This shaft takes a gear reducer's torque to a track wheel and carries the wheel. Measure from the inner bearing's inner face, z = 0, outward positive.

- Bearings with 20 mm bore: z = 0 to 12 and 26 to 38, each followed by a loose 14 mm sleeve.
- Wheel hub: 20 mm bore, z = 52 to 88, with a 6 mm keyway. An M6 screw and a washer on the hub's outer face hold the whole stack.
- Reducer: hollow shaft with 14 mm bore and a 5 mm keyway, z = −8 to −69.
- Between z = −8 and 0, stay within 26 mm diameter.

Torque is 20 N m rated and 40 N m at peak. The belt pulls up to 1.1 kN at z = 62. Water can reach the outer end. Yearly need: 300.

Bending is worst at the outer bearing, 30 mm from the belt's centre: 1,100 × 30 / 785 = 42 MPa in a 20 mm section. Torsion is worst in the 14 mm end. At 40 N m the plain section sees 74 MPa; the keyseat leaves about 0.69 of its strength, so 107 MPa there.

Stainless 303 needs no coating on its fits. The shaft is turned on a centre, its keyseats are milled, and the 20 and 14 mm seats are ground.

A collar 25 mm across and 6 mm long backs the inner bearing. The outer end stops at z = 87, 1 mm inside the hub's face, so the washer clamps hub, sleeves and bearings against that collar. The inner end runs to z = −46, which puts 38 mm in the reducer. The keys are 28 mm long at the wheel and 25 mm at the reducer.

CAD program (FreeCAD, mm):

```python
"""Drive shaft."""

import math
import FreeCAD as App
import Part
from FreeCAD import Vector

G18, G14 = 9.73, 13.16  # ISO 228 pipe threads G1/8 and G1/4
PITCH = {3: 0.5, 4: 0.7, 5: 0.8, 6: 1, 8: 1.25, G18: 0.907, G14: 1.337}
CORE = {3: 2.5, 4: 3.3, 5: 4.2, 6: 5, 8: 6.8, G14: 11.8}
DEPTH = {4: 7, 5: 13, 6: 17, 8: 18, G14: 10}  # of blind threads
EDGE = 0.5  # lead-in on turned edges
BIG = (20, 42, 12)
SLEEVE_D, SLEEVE_L, COLLAR_L = 25, 14, 6
HUB_AT = 2 * (BIG[2] + SLEEVE_L)
HUB_L = 36
SHAFT_END = HUB_AT + HUB_L - 1
INPUT_D, INPUT_L = 14, 46
WHEEL_KEY = (6, 28, 3.5)
INPUT_KEY = (5, 25, 3)
WHEEL_KEY_AT, INPUT_KEY_AT = HUB_AT + 17, -30


def section(*points, edge=EDGE):
    """The half section of a round piece through points (diameter, z), anticlockwise; outer corners are chamfered by edge, or by a third number."""
    corners, shape = [Vector(p[0] / 2, 0, p[1]) for p in points], []
    for before, here, after, point in zip(corners[-1:] + corners, corners, corners[1:] + corners[:1], points):
        a, b = (here - before).normalize(), (after - here).normalize()
        size = point[2] if len(point) > 2 else edge
        shape += [here - a * size, here + b * size] if size and here.x and a.cross(b).y < -0.9 else [here]
    return Part.Face(Part.makePolygon(shape + shape[:1]))


def tap_drill_depth(d):
    return DEPTH[d] + math.ceil(3 * PITCH[d])


def tapped(d):
    """The room of a blind tapped hole that runs down from z = 0."""
    depth, floor = DEPTH[d], tap_drill_depth(d)
    profile = section((0, -floor - 0.3 * CORE[d]), (CORE[d], -floor), (CORE[d], -depth), (d, -depth), (d, 0), (0, 0), edge=0)
    return profile.revolve(Vector(0, 0, 0), Vector(0, 0, 1), 360)


def keyseat(key, shaft_d):
    """The room of a round-ended keyseat on the +x side of a shaft along z."""
    width, length, depth = key
    x, r = shaft_d / 2 - depth, width / 2
    h = length / 2 - r
    slot = Part.Wire([
        Part.LineSegment(Vector(x, r, -h), Vector(x, r, h)).toShape(),
        Part.Arc(Vector(x, r, h), Vector(x, 0, h + r), Vector(x, -r, h)).toShape(),
        Part.LineSegment(Vector(x, -r, h), Vector(x, -r, -h)).toShape(),
        Part.Arc(Vector(x, -r, -h), Vector(x, 0, -h - r), Vector(x, r, -h)).toShape(),
    ])
    return Part.Face(slot).extrude(Vector(width, 0, 0))


def wheel_shaft(*inner_end):
    profile = section(*inner_end, (SLEEVE_D, -COLLAR_L), (SLEEVE_D, 0), (BIG[0], 0), (BIG[0], SHAFT_END, 1), (0, SHAFT_END))
    shaft = profile.revolve(Vector(0, 0, 0), Vector(0, 0, 1), 360)
    shaft = shaft.cut(keyseat(WHEEL_KEY, BIG[0]).translated(Vector(0, 0, WHEEL_KEY_AT)))
    return shaft.cut(tapped(6).translated(Vector(0, 0, SHAFT_END)))


def make_drive_shaft():
    shaft = wheel_shaft((0, -INPUT_L), (INPUT_D, -INPUT_L, 1), (INPUT_D, -COLLAR_L))
    return shaft.cut(keyseat(INPUT_KEY, INPUT_D).translated(Vector(0, 0, INPUT_KEY_AT)))


result = make_drive_shaft()
Part.show(result)
```
